Each pole of a potted diode module needs a conductor from circuit to screw terminal: 200,000 a year, 110 A each. Datum: the terminal screw's axis and the top of the circuit's copper island.

- **Island:** free from x = −6.7 to 5.0 mm, 16 mm wide. The part must stand on it by itself; the soldering jig only lines up its top.
- **Case:** soft gel up to 10.3 mm, then hard resin to 18 mm. A wall stands at x = 7.5 mm. Heating by 100 K lifts the resin 0.05 mm relative to the island.
- **Lid:** lowered on afterwards; its slot, 1.4 x 15.4 mm, is centred at x = 6.2 mm. A ridge of 1 mm radius lies beside it, toward the screw.
- **Nut:** M5, 8 mm across flats, dropped in from above after the lid. Its top and the ridge's are at 25.2 mm. The part ends up clamped on it with 4 kN.

A cable may lift the terminal with 40 N, which must not reach the solder.

A straight copper leg would pull on the solder with kilonewtons when the resin lifts. So the strip turns up from its foot and runs back above it in an arm 11.7 mm long, which bends in the gel. The sole, from x = −3.8 to 4.7 mm, lies under the centre of mass, so the strap stands alone.

Copper ETP, 15 x 1 mm, carries 110 A at 9.2 A/mm² where its leg is narrowest, beside a 3 mm hole. Resin fills that hole and takes the cable's pull: 40 N on 3 mm² is 13 MPa.

A progressive die makes it with the top straight, to pass the lid's slot. After nickelling and assembly the top is folded over the ridge, as drawn. A 12.6 mm neck places the fold, and a 1.2 mm inside radius spares the nickel.

Height errors shift the screw hole along the strap, so it is 6.5 mm long and 5.5 mm wide.

The model, in CadQuery:

```python
"""Terminal strap. As it sits, folded down on the nut; the neck makes it fold over the lid's ridge."""

import cadquery as cq

base_t = 3
top_z = 29
pocket_depth = 4.3
leg_x = 6.2
nut_z = top_z - pocket_depth
tile_t = 0.63
foil_t = 0.3
island_z = base_t + foil_t + tile_t
copper_z = island_z + foil_t
nut_h = 4.7
strip_t, strap_w, pad_front, pad_clip = 1, 15, 6.5, 0.8
neck_w, neck_from = 12.6, 5.4
fold_r = 1.2  # a tighter fold would craze the nickel
bend_r, toe_x, heel_x, arm_z = 1.2, 4.7, -5.5, 6
pad_slot = (6.5, 5.5)  # oblong along the strap, so that it lies over the nut wherever the fold falls
anchor_d, anchor_z = 3, 14
pad_z = nut_z + nut_h - copper_z

# Outline of the strip in x and z, with the radius at each corner
half_t = strip_t / 2
strap_line = [
    (toe_x, 0, 0),
    (heel_x - half_t, 0, bend_r + strip_t),
    (heel_x - half_t, arm_z + half_t, bend_r + strip_t),
    (leg_x - half_t, arm_z + half_t, bend_r),
    (leg_x - half_t, pad_z, fold_r),
    (-pad_front, pad_z, 0),
    (-pad_front, pad_z + strip_t, 0),
    (leg_x + half_t, pad_z + strip_t, fold_r + strip_t),
    (leg_x + half_t, arm_z - half_t, bend_r + strip_t),
    (heel_x + half_t, arm_z - half_t, bend_r),
    (heel_x + half_t, strip_t, bend_r),
    (toe_x, strip_t, 0),
]

strap = (
    cq.Workplane("XZ")
    .polyline([(x, z) for x, z, r in strap_line])
    .close()
    .extrude(strap_w / 2, both=True)
)
for x, z, r in strap_line:
    if r:
        strap = strap.edges(cq.selectors.NearestToPointSelector((x, 0, z))).fillet(r)
strap = strap.edges("|Z").edges("<X").chamfer(pad_clip)

level = cq.Workplane("XY", origin=(0, 0, pad_z - fold_r))
notch = (
    level.polyline([
        (neck_from - (strap_w - neck_w) / 2, strap_w / 2),
        (neck_from, neck_w / 2),
        (leg_x + strip_t, neck_w / 2),
        (leg_x + strip_t, strap_w / 2),
    ])
    .close()
    .extrude(fold_r + strip_t)
)
slot = level.slot2D(*pad_slot).extrude(fold_r + strip_t)

# the epoxy keys into this hole
anchor = (
    cq.Workplane("YZ", origin=(leg_x, 0, anchor_z))
    .circle(anchor_d / 2)
    .extrude(strip_t, both=True)
)

result = strap.cut(notch).cut(notch.mirror("XZ")).cut(slot).cut(anchor)
```
